- Cushions a folded mast where it lies on one of two posts, on the road and in the field.
- Below it: a flat steel cap, 46 mm across the rig and 54 along the mast, parallel to the mast's back.
- Above it: a 40 mm square steel tube with 6 mm corner radii, running along the mast over the cap's middle.
- The post can be cut to leave 5 to 20 mm between cap and tube.
- Load: up to 3 kN on each post when the trailer jolts.
- Sun, rain, frost and some oil mist.
- 80 a year.

Steel on steel would rattle and chafe the paint, so this is a flat block of EPDM, which stands up to sun and ozone. Oil mist is its weak side, but the pad is cheap to renew.

It is cut from 10 mm sheet, 44 × 52 mm, which leaves a 1 mm rim of the cap all round and keeps the glued edge from overhanging. The corners have a 4 mm radius.

The tube's flat is 40 − 2 × 6 = 28 mm wide, so a 3 kN jolt presses with 3,000 / (28 × 52) = 2.1 MPa. The pad needs no holes: the mast only ever presses it down, and glue holds it in place.

The model, in build123d:

```python
"""Rest pad."""

import math
from functools import cache
from itertools import pairwise
from typing import NamedTuple
from build123d import *

REST_PAD_T = 10


class Round(NamedTuple):
    """A circle that an outline wraps round."""
    x: float
    y: float
    r: float


def profile(points):
    """A sketch through corners (x, y), rounded corners (x, y, radius) and Rounds."""
    spots = [Vector(p[0], p[1]) for p in points]
    sense = math.copysign(1, sum(a.cross(b).Z for a, b in pairwise(spots + spots[:1])))
    circles = []
    for i, p in enumerate(points):
        if len(p) == 2 or isinstance(p, Round):
            circles.append((spots[i], sense * p[2] if len(p) == 3 else 0))
            continue
        back, on = (spots[i - 1] - spots[i]).normalized(), (spots[(i + 1) % len(spots)] - spots[i]).normalized()
        circles.append((spots[i] + (back + on) * (p[2] / abs(on.cross(back).Z)), math.copysign(p[2], on.cross(back).Z)))
    runs = []
    for (a, ra), (b, rb) in pairwise(circles + circles[:1]):
        way = (b - a).normalized().rotate(Axis.Z, -math.degrees(math.asin((rb - ra) / (b - a).length)))
        out = Vector(way.Y, -way.X)
        runs.append((a + out * ra, b + out * rb, way))
    edges = []
    for (start, end, way), (following, _, _) in pairwise(runs + runs[:1]):
        edges.append(Edge.make_line(start, end))
        if (following - end).length > 1e-6:
            edges.append(Edge.make_tangent_arc(end, way, following))
    return Face(Wire(edges))


def rect(u0, u1, v0, v1, r=0):
    return [(u, v, r) if r else (u, v) for u, v in ((u0, v0), (u1, v0), (u1, v1), (u0, v1))]


def centred(width, height, r=0, u=0, v=0):
    return rect(u - width / 2, u + width / 2, v - height / 2, v + height / 2, r)


def slab(points, thickness, on=Plane.XY, mode=Mode.ADD):
    return extrude(on * profile(points), thickness, dir=on.z_dir, mode=mode)


@cache
def make_rest_pad():
    with BuildPart() as part:
        slab(centred(44, 52, 4), REST_PAD_T)
    return part.part


result = make_rest_pad()
```
